Two LEDs on a circuit board must show at two small openings in the wall in front of them. Datum: board top under the first LED, x along the wall, y to the rear, z up, in mm. The LEDs shine upward at x 0 and x -13; keep the first 1.2 mm above them free. One opening is a 1.5 mm round hole at x 0, z 3.9, with the wall's inner face at y -8.5. The other is a notch 1 mm wide and 1.1 mm high at x -13, z 16.4, with the wall at y -7. A rib stands between them from x -9.5 to -11.3, forward of y -2.1. The board is 1.6 mm thick and has two free 1.6 mm holes at x -4.3 and -8.7. There is no load beyond handling. 50,000 a year.

Both lights can share one clear moulding, which saves a part and a placing step. It is polycarbonate from a polished mould.

Over each LED stands a square column of 2.2 mm, starting 1.2 mm above the board. At its top a 45 degree face turns the light forward. Polycarbonate reflects totally beyond about 39 degrees, so the face needs no coating. From there a round arm runs to the wall. It tapers from 2 mm to 1.6 mm at the hole and to 1.7 mm at the notch, so each tip still covers its opening, and the taper lets it leave the mould. The tips stop short of the wall.

A bar joins the columns at y ±1.1, behind the rib. Between them a foot rests on the board with two 1.4 mm pegs for the 1.6 mm holes, where they are glued. The pegs are 2 mm long and pass right through the board.

The mould opens along the arms. The sides of columns, bar and foot lie that way too, 2.2 mm deep, and as drawn they have no draft, so they can stick and scuff. They must get at least 0.6 degrees, which takes only 0.02 mm off each side.

The part in build123d (millimetres):

```python
"""Light pipe. Leads the light of two LEDs to the hole and the notch. Origin: on the board's top, under the first LED."""

import math
from build123d import *

DRAFT = 0.6  # degrees, the least draft of moulded faces and the default of peg(); here the arms have 1.5 and all else still has none
LENS_TONGUE = (21.2, 30.5, 3, 5.5)  # only the second is used here: the height of the wall's upper edge, on the same scale as BOARD_Z
TONGUE_ROOM_R = 51.2  # inner radius of the wall; LED_Y is counted from its centre
LENS_Z = LENS_TONGUE[1]
LIGHT_HOLE_Z = 17.5
NOTCH_X = -13
NOTCH_DEPTH = 1.1
BOARD_Z, BOARD_T = 12, 1.6
BOARD_TOP = BOARD_Z + BOARD_T
LED_Y = -42.8
PIPE_W, PIPE_PEGS, PIPE_PEG_D, PIPE_BAR_Z = 2.2, (-4.3, -8.7), 1.6, (1.5, 3)


def tan(degrees):
    return math.tan(math.radians(degrees))


def peg(d, z0, z1, mode=Mode.ADD, draft=DRAFT):
    """A round post or cored hole, d across at z0, that narrows toward z1."""
    radii = (d / 2, d / 2 - abs(z1 - z0) * tan(draft))
    with Locations((0, 0, (z0 + z1) / 2)):
        if draft:
            Cone(*(radii if z1 > z0 else radii[::-1]), abs(z1 - z0), mode=mode)
        else:
            Cylinder(d / 2, abs(z1 - z0), mode=mode)


def block(x, y, z, mode=Mode.ADD):
    """A box between two limits on each axis."""
    with Locations(tuple(sum(limits) / 2 for limits in (x, y, z))):
        Box(*(abs(b - a) for a, b in (x, y, z)), mode=mode)


def rounded(corners, plane=Plane.XY):
    """A sketch through corners (u, v) or (u, v, radius)."""
    with BuildSketch(plane) as outline:
        turn = sum(a[0] * b[1] - a[1] * b[0] for a, b in zip(corners, [*corners[1:], corners[0]]))
        Polygon(*[c[:2] for c in (corners if turn > 0 else corners[::-1])], align=None)
        for u, v, radius in (c for c in corners if len(c) == 3):
            fillet(outline.vertices().sort_by_distance((u, v, 0))[0], radius)
    return outline.sketch


def rearward(x, y, z):
    """A place whose own z points to the rear."""
    return Location((x, y, z), (-90, 0, 0))


half = PIPE_W / 2
with BuildPart() as pipe:
    block((min(PIPE_PEGS) - 1.6, max(PIPE_PEGS) + 1.6), (-half, half), (0, PIPE_BAR_Z[1]))
    block((NOTCH_X, 0), (-half, half), PIPE_BAR_Z)
    for x, z, y in ((0, LIGHT_HOLE_Z, -TONGUE_ROOM_R + 0.3), (NOTCH_X, LENS_Z - NOTCH_DEPTH / 2, -48.8)):
        z -= BOARD_TOP
        extrude(rounded([(-half, 1.2), (half, 1.2), (half, z - half + 0.3), (0.3 - half, z + half), (-half, z + half)], Plane.YZ.offset(x - half)), amount=PIPE_W)
        with Locations(rearward(x, 0, z)):
            peg(PIPE_W - 0.2, -half, y - LED_Y, draft=1.5)
    with Locations(*[(x, 0) for x in PIPE_PEGS]):
        peg(PIPE_PEG_D - 0.2, -BOARD_T - 0.4, 0, draft=0)
    chamfer(pipe.edges().group_by(Axis.Z)[0], 0.3)

result = pipe.part
```
